A small card-logger board on a drone is held only by a row of six pins at one end, and vibration would work those pins loose. This part supports the free end. Measured from the pin row, a card slot 14 mm wide hangs under the logger from 2.3 to 16.8 mm; its underside is 7.7 mm above the board below. The pin socket's body reaches 1.3 mm from the row, and the board below is 20.3 mm wide. Cards are pushed in by hand. 30 pieces are needed a year.

The support must touch the card slot without lifting the pins. Soft foam does that with little force and damps vibration as well. I make it 8 mm high in a 7.7 mm gap, so the slot presses 0.3 mm into it.

In plan it is 16 x 12.5 mm: wider than the slot, and short enough to fit between the pin socket and the slot's far end. It is cut by laser from 8 mm sheet, so the sheet gives the height. Foam sold as 8 mm can be 0.5 mm thinner, which would leave the block 0.2 mm short of the slot, so the sheet is measured before cutting and used only if it is 8.0 to 8.5 mm thick. The corners are rounded to 1.5 mm.

The part in CadQuery (millimetres):

```python
"""Foam block. The origin is the middle of its underside, which is glued to the board below, 8.2 mm from the pin row."""

import cadquery as cq

FOAM = (16.0, 12.5, 8.0)
FOAM_CORNER = 1.5

block = (
    cq.Workplane("XY")
    .box(*FOAM, centered=(True, True, False))
    .edges("|Z")
    .fillet(FOAM_CORNER)
)

result = block
```
